The lower lid of a robot servo closes the electronics bay, takes a bracket, and is the pivot for a free-turning horn. Datum: its flat outer face, heights inward; x runs back from the pivot axis, in mm.

The case meets it at 11, 40.5 × 20.3, front at x −10, with a 0.8 lip pointing down, 0.85 in from the outside. Four 2 mm self-tapping screws come through the case at x −7.8 and 28.3, y ±7.75, and end at 6.2. The bracket's 2 mm self-tapping screws enter 5 deep from outside at those four places and at x 2.5 and 12.8, y ±7.75.

The horn has a 6.2 bore and rests at −1.7; its retaining screw, 3 × 6, seats at −5.4. Side load is 60 N at −5.9. A board lies at 3.0, soldered ends reach 2.5, and it is cut back 2.15 round the bracket screws. Under it two 3 mm screw heads at x 7.3, y ±6, reach 1.9, and two pegs at x −3.3, y ±6.4, reach 2.2. Above it a motor 16 across, its axis upright at x 20.7, y 0, reaches down to 4.6. A cable grommet, 6 wide and 4 high, sits in the front wall under the seam. Make 30,000 a year.

Everything here points along one axis, so a single straight-pull moulding in PA6-GF30 can be lid, pivot and screw anchor. Walls and floor are 1.5 mm.

The post is 6 mm across, with a 2.4 mm pilot 6.6 mm deep for the horn's screw. With 60 N acting 4.2 mm from the root, it bends at 60 × 4.2/20.7 = 12 MPa. An 8 mm collar gives the horn a narrow thrust face. The boss beneath is cored from inside round a stub that closes the pilot, which avoids a thick lump of plastic.

The corner holes run right through: case screws cut in from above, bracket screws from below, with 6.2 mm free for the 5 mm needed. The four middle holes have bosses that rise to 7.5 mm, tied to the walls, whose rounded tops guide the lid past the board. The grommet's notch is open at the seam, so it needs no slide.

CAD program (build123d, mm):

```python
"""Bottom cover."""

from math import radians, tan
from build123d import *

LENGTH = 40.5
WIDTH = 20.3
FRONT = -10
REAR, CENTRE = FRONT + LENGTH, FRONT + LENGTH / 2
LOW_SEAM, HIGH_SEAM = 11, 28
CORNER_R = 1.1
RIM_HEIGHT, RIM_ANGLE = 1.4, 25  # steep chamfer round the outer face
DRAFT = 0.5
SLOPE = tan(radians(DRAFT))
WALL = 1.5
RIB = 0.9
INSIDE_R = 0.4
FLOOR = WALL
LIP_INSET, LIP_HEIGHT, LIP_DRAFT = 0.85, 0.8, 3  # half lap at both seams
LIP_PLAY = 0.02
LIP_HEADROOM = 0.1
LIP_GAP = 2.2  # for the case's upper seam; no part of this lid
HOLE_EDGE, HOLE_PITCH, HOLE_ROW = 2.2, 10.3, 15.5 / 2
HOLE_D = 1.8  # pilot for 2 mm self-tapping case and bracket screws
CORNER_HOLES = [(x, y) for x in (FRONT + HOLE_EDGE, REAR - HOLE_EDGE) for y in (-HOLE_ROW, HOLE_ROW)]
BRACKET_HOLES = [(FRONT + HOLE_EDGE + k * HOLE_PITCH, y) for k in (1, 2) for y in (-HOLE_ROW, HOLE_ROW)]
PILLAR_R, BRACKET_BOSS_R, BRACKET_BOSS_TOP = 2, 1.75, 7.5
BOSS_D, BOSS_HEIGHT, BOSS_EDGE_R = 13.2, 1.3, 0.5
COLLAR_D, COLLAR_HEIGHT = 8, 0.4
POST_D, POST_END = 6, -5.4
HORN_PILOT_D, HORN_PILOT_DEPTH = 2.4, 6.6  # for 3 mm self-tapping horn screws
DIMPLE_X, DIMPLE_D, DIMPLE_DEPTH = 11.1, 3.2, 0.4  # round the bottom cover's gate
PIP_D, PIP_CRATER = 1, 0.3  # what is left of the gate
STUB_SUNK = 0.05  # a gate's stub ends so far below the rim of its well
PATCH_X, PATCH_SIZE, PATCH_HEIGHT = 4.5, (10.2, 5.6), 0.1
GROMMET_Z = 9
NECK_SIZE = (6, 2 * (LOW_SEAM - GROMMET_Z))  # as squeezed in the case
UP = (Align.CENTER, Align.CENTER, Align.MIN)
DOWN = (Align.CENTER, Align.CENTER, Align.MAX)


def level(z):
    return Plane.XY.offset(z)


def drafted(plan, height, angle=DRAFT, end_r=0, mode=Mode.ADD):
    """Extrudes a level sketch up or down in the piece being built, its sides leaning in; end_r rounds the far end."""
    for face in plan.faces():
        neutral = Plane(face.center(), z_dir=(0, 0, height))
        with BuildPart() as feature:
            extrude(face, abs(height), dir=neutral.z_dir)
            draft(feature.faces() - feature.faces().filter_by(Plane.XY), neutral, angle)
            if end_r:
                fillet(feature.edges().group_by(Axis.Z)[-1 if height > 0 else 0], end_r)
        add(feature.part, mode=mode)


def turned(*corners):
    """Half section of a round feature, to revolve about Z: corners (radius, z), or (radius, z, fillet)."""
    with BuildSketch(Plane.XZ) as half:
        Polygon(*[corner[:2] for corner in corners], align=None)
        for r, z, *rounding in corners:
            if rounding:
                fillet(half.vertices().sort_by_distance((r, z, 0))[0], *rounding)
    return half.sketch


def outline(z, inset=0):
    with BuildSketch(level(z)) as plan:
        with Locations((CENTRE, 0)):
            RectangleRounded(LENGTH - 2 * inset, WIDTH - 2 * inset, CORNER_R - inset)
    return plan.sketch


def corner_pads(z, radius):
    """Four pads that fill the case's corners up to that radius round each screw."""
    size = 12
    with BuildSketch(level(z)) as pads:
        for x, y in CORNER_HOLES:
            out = size / 2 - radius
            with Locations((x + (out if x > CENTRE else -out), y + (out if y > 0 else -out))):
                RectangleRounded(size, size, radius)
    return pads.sketch


def side_pads(z, holes, radius):
    """Pads round holes, which run out into the nearer broad wall."""
    with BuildSketch(level(z)) as pads:
        for x, y in holes:
            with Locations((x, y + (1.5 if y > 0 else -1.5))):
                SlotCenterToCenter(3, 2 * radius, rotation=90)
    return pads.sketch


def room(z, inset=WALL, pillar=PILLAR_R, corner_r=INSIDE_R + 0.2):
    """The inside of the case between its four screw pillars."""
    with BuildSketch(level(z)) as plan:
        with Locations((CENTRE, 0)):
            Rectangle(LENGTH - 2 * inset, WIDTH - 2 * inset)
        add(corner_pads(0, pillar), mode=Mode.SUBTRACT)
        if corner_r:
            fillet([v for v in plan.vertices() if min(LENGTH / 2 - abs(v.X - CENTRE), WIDTH / 2 - abs(v.Y)) < inset + 0.01], corner_r)
    return plan.sketch


def lip(z, play=0):
    """Outer edge of the case's locating lip. It runs round between the pillars, and breaks off for the grommet. What is done at HIGH_SEAM is for the case's upper seam, not for this lid."""
    with BuildSketch(level(z)) as plan:
        add(room(0, LIP_INSET - play, PILLAR_R + 1 - play, 0))
        front_gap = LIP_GAP if z == HIGH_SEAM else WIDTH / 4
        with Locations((FRONT, 0)):
            Rectangle(4 * WALL, 2 * (front_gap - play), mode=Mode.SUBTRACT)
        if z == HIGH_SEAM:
            with Locations((0, WIDTH / 2), (0, -WIDTH / 2)):
                Rectangle(2 * (LIP_GAP - play), 4 * WALL, mode=Mode.SUBTRACT)
    return plan.sketch


def gate_well(x, face, floor, diameter, pip_d, crater=0):
    """Sinks a dished well into a level face of the piece being built, and leaves the gate's stub standing in it."""
    way = 1 if floor > face else -1
    r, pip, tip = diameter / 2, pip_d / 2, face + way * STUB_SUNK
    with BuildPart() as cutter:
        revolve(turned((0, face), (r, face), (r - 1.5 * abs(floor - face), floor), (pip + 0.02, floor), (pip, tip), (0, tip + way * crater)), Axis.Z)
    with Locations((x, 0)):
        add(cutter.part, mode=Mode.SUBTRACT)


def cored(places, diameter, narrow, wide):
    """Cuts holes with draft, of that diameter at the height narrow, into the piece being built."""
    r = diameter / 2
    with BuildPart() as cutter:
        revolve(turned((0, narrow), (r, narrow), (r + SLOPE * abs(wide - narrow), wide), (0, wide)), Axis.Z)
    with Locations(*places):
        add(cutter.part, mode=Mode.SUBTRACT)


collar = -BOSS_HEIGHT - COLLAR_HEIGHT
pilot_end = POST_END + HORN_PILOT_DEPTH
with BuildPart() as cover:
    drafted(outline(LOW_SEAM), RIM_HEIGHT - LOW_SEAM)
    drafted(cover.faces().sort_by(Axis.Z)[0], -RIM_HEIGHT, RIM_ANGLE)
    with BuildSketch(level(LOW_SEAM), mode=Mode.PRIVATE) as plan:
        with Locations((PATCH_X, WIDTH / 2 + PATCH_HEIGHT)):
            Rectangle(PATCH_SIZE[0], WALL, align=(Align.CENTER, Align.MAX))
    drafted(plan.sketch, -PATCH_SIZE[1])
    # Boss, thrust collar and post for the idler horn
    Cylinder(BOSS_D / 2, BOSS_HEIGHT, align=DOWN)
    fillet(cover.edges().group_by(Axis.Z)[0], BOSS_EDGE_R)
    tip = POST_D / 2 - SLOPE * (collar - POST_END)
    revolve(turned((0, -BOSS_HEIGHT), (COLLAR_D / 2, -BOSS_HEIGHT), (COLLAR_D / 2 - 0.1, collar), (POST_D / 2, collar),
                   (tip, POST_END + 0.15), (tip - 0.15, POST_END), (0, POST_END)), Axis.Z)
    drafted(room(LOW_SEAM), FLOOR - LOW_SEAM, end_r=INSIDE_R, mode=Mode.SUBTRACT)
    drafted(lip(LOW_SEAM, LIP_PLAY), -LIP_HEIGHT - LIP_HEADROOM, LIP_DRAFT, mode=Mode.SUBTRACT)
    # The boss is cored from inside, round the stub that closes the screw's hole
    with Locations((0, 0, FLOOR - BOSS_HEIGHT)):
        Cone(BOSS_D / 2 - FLOOR - 0.2, BOSS_D / 2 - FLOOR, BOSS_HEIGHT, align=UP, mode=Mode.SUBTRACT)
        Cone(HORN_PILOT_D, HORN_PILOT_D - 0.1, pilot_end + RIB - FLOOR + BOSS_HEIGHT, align=UP)
    cored([(0, 0)], HORN_PILOT_D - 0.1, pilot_end, POST_END)
    # Bosses for a bracket's screws; their rounded tops lead the cover over the board
    with BuildSketch(level(FLOOR), mode=Mode.PRIVATE) as plan:
        add(side_pads(0, BRACKET_HOLES, BRACKET_BOSS_R))
        with Locations((CENTRE, 0)):
            Rectangle(LENGTH, WIDTH - WALL, mode=Mode.INTERSECT)
    drafted(plan.sketch, BRACKET_BOSS_TOP - FLOOR, end_r=INSIDE_R)
    for holes, top in ((CORNER_HOLES, LOW_SEAM), (BRACKET_HOLES, BRACKET_BOSS_TOP)):
        cored(holes, HOLE_D - 2 * SLOPE * top, top, 0)
    # Notch for the grommet
    with BuildSketch(level(LOW_SEAM), mode=Mode.PRIVATE) as plan:
        with Locations((FRONT, 0)):
            Rectangle(4 * WALL, NECK_SIZE[0] + 2 * SLOPE * NECK_SIZE[1])
    drafted(plan.sketch, -NECK_SIZE[1], mode=Mode.SUBTRACT)
    gate_well(DIMPLE_X, 0, DIMPLE_DEPTH, DIMPLE_D, PIP_D, PIP_CRATER)

result = cover.part
```
